- Fills the space between a 24 kV cable core and the leg of a rubber connector, without leaving air.
- z = 0 is the lower end of the leg's straight socket; z runs up towards the lug.
- Core insulation: 30.9 to 36.2 mm across, depending on the cable.
- Socket: 47.6 mm across up to z = 84. The lug starts 10 mm above that, before crimping.
- A conductive stress cone is joined to it for good: 29 mm bore at z = 0, flaring inside to a thin 43 mm rim at z = 26.
- The live screen laps the top 15 mm; the socket's lower end is earthed.
- 125 kV impulse along both rubber faces.
- Pushed on by hand with grease, in a compartment that may flood. 30,000 a year.

One piece has to seal on every core in the range, so it works by stretching. Insulating EPDM is injected straight onto the stress cone, which leaves no gap at the cone's edge.

The bore is 29 mm. The smallest core stretches it by 7% and the largest by 25%. The outside is 48 mm when free, only 0.4 mm over the socket. Rubber keeps its volume, so on the cable it swells to between 49.2 and 52.7 mm and presses on the socket too.

The sleeve is 84 mm long and fills the straight socket. Below the live screen's lap, 69 mm of squeezed interface remains to earth. Bore and outside are plain, with no parting line across either. The nose is rounded by 3 mm outside, so it enters the socket without catching.

The part in OpenSCAD (millimetres):

```openscad
// Cable adapter.

$fn = 96;

PALM_L = 42;
BARREL_L = 70;
CRIMP_ROOM = 10;  // the barrel grows as it is crimped
CUFF_L = 12;
LEG_L = 228;
ADAPTER_D = 48;
ADAPTER_BORE = 29;
ADAPTER_Z = -PALM_L - BARREL_L - CRIMP_ROOM;
STRESS_D = 43;
STRESS_L = 26;
STRESS_TIP = 2.5;
KNEE_Z = 8;
KNEE_H = 2;
KNEE_R = 4;
RAMP_L = 10;
CUFF_Z = CUFF_L - LEG_L;
ENTRY_Z = CUFF_Z + RAMP_L;

bore = ADAPTER_BORE / 2;
top = ADAPTER_Z - ENTRY_Z;

function unit(v) = v / norm(v);

// The arc of radius r that rounds corner p on the way from a to b.
function fillet(a, p, b, r, steps = 16) =
    let (
        u = unit(a - p),
        v = unit(b - p),
        half = acos(u * v) / 2,
        centre = p + unit(u + v) * r / sin(half),
        start = p + u * r / tan(half) - centre,
        from = atan2(start[1], start[0]),
        sweep = sign(cross(v, u)) * (180 - 2 * half)
    )
    [for (i = [0:steps]) centre + r * [cos(from + sweep * i / steps), sin(from + sweep * i / steps)]];

// Half section of the sleeve, as [radius, height]. Its pocket takes the stress cone:
// a flare that leaves the core tangentially and leads the field outward.
module section() {
    r = STRESS_D / 2;
    foot = [ADAPTER_D / 2, 0];
    shoulder = [ADAPTER_D / 2, top];
    mouth = [bore, top];
    core = [bore, 0];
    knee = [bore, KNEE_Z];
    flare = [bore + KNEE_H, KNEE_Z + KNEE_H];
    tip = [r - STRESS_TIP, STRESS_L];
    rim = [r, STRESS_L];
    entry = [r, 0];

    polygon(concat(
        [entry, foot],
        fillet(foot, shoulder, mouth, 3),
        fillet(shoulder, mouth, core, 1),
        fillet(core, knee, flare, KNEE_R),
        fillet(knee, flare, tip, 3),
        fillet(flare, tip, rim, 1.2),
        fillet(tip, rim, entry, 1.2)
    ));
}

rotate_extrude() section();
```
